Design the wheel body that joins a rubber tyre to the driven hub of an indoor robot. The tyre is 200 mm in diameter, 30 wide, and will be moulded onto this part.

Take z = 0 at the tyre's middle plane, z outward. The hub offers a flat flange, 52 mm in diameter, facing outward at z 10. A 19.96 mm pilot stands on it up to z 15, and four M5 threads lie on a 38 mm circle. Behind the flange, fixed bearing parts of 46 mm diameter reach out to z 3.2. Screw heads inside a 73 mm circle reach z −14. The wheel must run clear of all of them.

Each wheel carries up to 172 N in hard braking, 140 N of side force at the floor in a turn and 4.6 N m of drive torque, at up to 96 rpm. The outside should be smooth, as people's ankles pass close by. Use is indoors and dry. We build 100 a year.

The hub's face lies near the wheel's outer side and the fixed bearing parts fill its inner side. That calls for a dished disc: a 5 mm web from z 10 to 15, flush with the hub's pilot, and a rim reaching back over the bearings.

It is turned from 6061 bar and anodised. A casting pattern would not pay at 100 a year. The dish is 170 mm in diameter, far more than the 73 mm needed for clearance, because it also takes out weight: about 0.5 kg remains, against 2 kg for a solid disc. The rim is 178 mm outside, so 4 mm thick, and leaves 11 mm for rubber. The side force bends the web most at the flange's edge: 6 × 14 000 / (π × 26 × 5²) = 41 MPa.

A groove 5 mm wide and 1.5 deep round the rim's middle keys the tyre sideways, with 2.5 mm of metal left under it. The 20 mm bore centres on the pilot. Four countersinks for M5 screws keep the outer face flat.

The model, in CadQuery:

```python
"""Wheel disc. Flat outside, dished inside round the bearing housing. z = 0 is the tyre's middle."""

import cadquery as cq

CLEAR = {3: 3.4, 4: 4.5, 5: 5.5, 6: 6.6}
LEAD_IN = 0.5
WHEEL_D = 200
TYRE_W = 30
RIM_D = 178
DISH_D, DISH_R, WEB_T = 170, 3, 5
RIM_GROOVE_W, RIM_GROOVE_DEEP = 5, 1.5  # keys the tyre
HUB_PILOT_D = 20
HUB_PCD = 38
CSK_D = 11.2

w = TYRE_W / 2
dish = (
    cq.Workplane("XY")
    .workplane(offset=w - WEB_T)
    .circle(DISH_D / 2)
    .extrude(-TYRE_W)
    .edges(">Z")
    .fillet(DISH_R)
)
rim_groove = (
    cq.Workplane("XY")
    .circle(WHEEL_D / 2)
    .circle(RIM_D / 2 - RIM_GROOVE_DEEP)
    .extrude(RIM_GROOVE_W / 2, both=True)
)

disc = (
    cq.Workplane("XY")
    .circle(RIM_D / 2)
    .extrude(w, both=True)
    .cut(dish)
    .cut(rim_groove)
)
disc = disc.faces(">Z").workplane(origin=(0, 0, 0)).hole(HUB_PILOT_D)
disc = disc.edges(
    cq.selectors.BoxSelector(
        (-HUB_PILOT_D, -HUB_PILOT_D, w - WEB_T - 1),
        (HUB_PILOT_D, HUB_PILOT_D, w - WEB_T + 1),
        boundingbox=True,
    )
).chamfer(LEAD_IN)
disc = (
    disc.faces(">Z")
    .workplane(origin=(0, 0, 0))
    .polarArray(HUB_PCD / 2, 0, 360, 4)
    .cskHole(CLEAR[5], CSK_D, 90)
)

result = disc
```
